When the belt of a telescopic lift is taken off, the inner arm must not slide out of its guide. Design the bar on the stage that it comes to rest on. z is measured from the stage's lower end, y outward from its back face, x from its middle.
- The stage is 224 wide and can be tapped M8 at x = ±79. Two guide bars, 15 thick, from x = ±70 to ±125, end at z = 713 and can carry weight.
- Two polyurethane buffers, 25 in diameter and 36 high with M8 studs 12 long, meet the arm's head at x = ±55, y = 20.
- In service the head comes down to z = 793 at the lowest, with the lift's shock absorbers spent.
- The arm's rails end 10 mm below its head and must not leave the rollers at z = 688.
- The rails pass at y = 39.
- Arm and load are 140 kg, lowered by hand tackle and not dropped. 25 a year.

The load is 140 × 9.81 = 1.4 kN, set down gently, so a plain bar will do: 6061, sawn from flat bar to 224 × 35 × 30.

It stands on the two guide bars, so they take the weight. But the buffers, at y = 20, are 5 mm outside the guide bars, so the load also tips the bar outward. Two M8 screws, 15 mm above its underside, hold it against the stage. Reckoned from the middle of the guide bars' thickness, they pull 1.4 × 12.5 / 15 = 1.2 kN between them, which is little for two M8. Their heads are sunk 9 mm, which keeps them out of the rails' way, and the 35 mm depth leaves 4 mm to the rails.

The height follows from the travel. The bar's top is at z = 743 and the buffers' at 779. That is 14 mm below the head's lowest point, so the buffers are never touched in service. With the head resting on them, the rails still end at z = 769, 81 mm above the rollers' axis.

The buffers' threads are 15 mm deep for 12 mm studs. The bar isn't meant to stop an arm falling over the whole stroke.

CAD program (CadQuery, mm):

```python
"""Catch bar. Stands on the upper wheel bars. When the belt is off, the arm's head rests on its buffers, with the rails still in all their rollers.
Here y = 0 is the middle of the stage's depth, so its back face is at y = 64; x and z are as in the brief."""

import cadquery as cq

PITCH = {8: 1.25}
CLEAR = {8: 9}
COUNTERBORE = {8: 15}
DRILL_POINT = 0.3  # height of a 118 degree point over its diameter
STAGE_W = 224
STAGE_D = 128
UPPER_BAR_Z = (603, 713)
WHEEL_BAR_SCREW_X = 79
CATCH_BAR, Z_BUFFER = (35, 30, 9), (25, 36, 8, 12)  # depth, height, counterbore; diameter, length, stud, its length
Z_BUFFERS = [(x, STAGE_D / 2 + 20, UPPER_BAR_Z[1] + CATCH_BAR[1]) for x in (-55, 55)]


def tap_drill(m):
    return round(m - PITCH[m] + 0.01, 1)


def tap_blind(m, depth):
    """Blind thread, drilled three pitches deeper; its mouth is at the origin and it runs down."""
    d = tap_drill(m)
    drilled = depth + 3 * PITCH[m]
    return (
        cq.Workplane("XZ")
        .polyline([
            (0, 0),
            (m / 2, 0),
            (m / 2, -depth),
            (d / 2, -depth),
            (d / 2, -drilled),
            (0, -drilled - DRILL_POINT * d),
        ])
        .close()
        .revolve(360, (0, 0, 0), (0, 1, 0))
    )


depth, height, sink = CATCH_BAR
bar = (
    cq.Workplane("XY", origin=(0, STAGE_D / 2, UPPER_BAR_Z[1]))
    .box(STAGE_W, depth, height, centered=(True, False, False))
    .faces(">Y")
    .workplane(centerOption="CenterOfBoundBox")
    .pushPoints([(-WHEEL_BAR_SCREW_X, 0), (WHEEL_BAR_SCREW_X, 0)])
    .cboreHole(CLEAR[8], COUNTERBORE[8], sink)
)

thread = tap_blind(Z_BUFFER[2], Z_BUFFER[3] + 3)
for spot in Z_BUFFERS:
    bar = bar.cut(thread.translate(spot))

result = bar
```
